A steel string has to be fastened to the centre of a thin brass membrane that closes a horn.

- Membrane: 0.5 mm thick, with a 4.1 mm hole at its centre.
- String: 0.5 mm music wire, pulling at 25 N away from the horn, up to 17 degrees off square to the membrane.
- The string is replaced now and then, with the horn left closed. Its end is tied by hand.
- The piece should add little mass, since it moves with the membrane, and it must not buzz.
- The wire must not be cut by an edge.
- Two are needed a year, one for each horn.

The pull should seat the piece, not peel it off. So a head, 8 mm across and 2 mm thick, lies on the horn's side of the membrane, and a 4 mm shank comes out through the hole. Solder under the head stops any buzz but carries no pull.

The string ties through a 1.5 mm cross hole, 5 mm from the head's face. That leaves 3.75 mm between membrane and hole for the wire's turns, all outside the closed horn. Beyond the hole 2.25 mm of metal remains. The shank's section at the hole is about 6.7 mm², so 25 N gives under 4 MPa, and the slant adds about 5 MPa of bending at the membrane; a thicker shank would only add mass.

Free-cutting C360 brass turns cleanly and solders well to the membrane. The button is turned on the end of a bar, parted off, faced and cross-drilled. Tumbling then rounds the hole's edges for the wire.

The part in OpenSCAD (millimetres):

```openscad
// String button. Its head lies behind the membrane; the string is tied through the eye in front, so it is changed with the horn shut.

$fn = 96;
eps = 0.01;

fine_edge = 0.3;
button_d = 4;
button_l = 8;
button_head_d = 8;
button_head_t = 2;
button_eye = 5;
button_eye_d = 1.5;

r = button_d / 2;
head = button_head_d / 2;

module button() {
    difference() {
        // points are (radius, height) of a piece turned about z
        rotate_extrude()
            polygon([
                [0, -button_head_t],
                [head, -button_head_t],
                [head, 0],
                [r, 0],
                [r, button_l - fine_edge],
                [r - fine_edge, button_l],
                [0, button_l]
            ]);

        translate([0, 0, button_eye])
            rotate([90, 0, 90])
                cylinder(d = button_eye_d, h = button_d + 2 * eps, center = true);
    }
}

button();
```
